In a robot's gripper a central slider moves up and down and swings four fingers, each through one link like this. The link joins a 3 mm pin in the plastic slider to a 3 mm pin in the finger's lever, 22 mm apart, and turns on both. At each end it sits in a slot 3.4 mm wide, and the slider's slot leaves 4.3 mm beyond the pin's centre on the inner side. The lever's slot has a floor 4 mm from its pin's centre. Gripping pulls on it with 20 N, and up to 30 N at the motor's peak. It runs dry and indoors, with small, slow movements. Four go into each gripper, so 80 are needed a year.

At 30 N the load is small, so the slots and the pins settle this piece. It is 3 mm thick, which leaves 0.2 mm on either side in a 3.4 mm slot, so the link moves freely but can't lean far on its pins.

The ends are round and 7 mm wide. That is 3.5 mm beyond the pin's centre, inside the 4.3 mm in the slider and the 4 mm in the lever, with 2 mm of metal round each hole. Across a hole the section is 12 mm², so the pull gives 2.5 MPa; pressure on the pin is about 3 MPa.

Each hole is 3.05 mm, enough to turn freely without adding much play at the fingertip. I laser-cut the links from 304 sheet, since they run dry and bare, and the small holes are brought to size afterwards.

The part in CadQuery (millimetres):

```python
"""Finger link."""

import cadquery as cq

LINK = 22
LINK_T = 3
PIN = 3
RUNNING_PIN = PIN + 0.05
LINK_WIDTH = 7

link = (
    cq.Workplane("XY")
    .center(LINK / 2, 0)
    .slot2D(LINK + LINK_WIDTH, LINK_WIDTH)
    .extrude(LINK_T)
)
pin_holes = (
    cq.Workplane("XY")
    .pushPoints([(0, 0), (LINK, 0)])
    .circle(RUNNING_PIN / 2)
    .extrude(LINK_T)
)

result = link.cut(pin_holes)
```
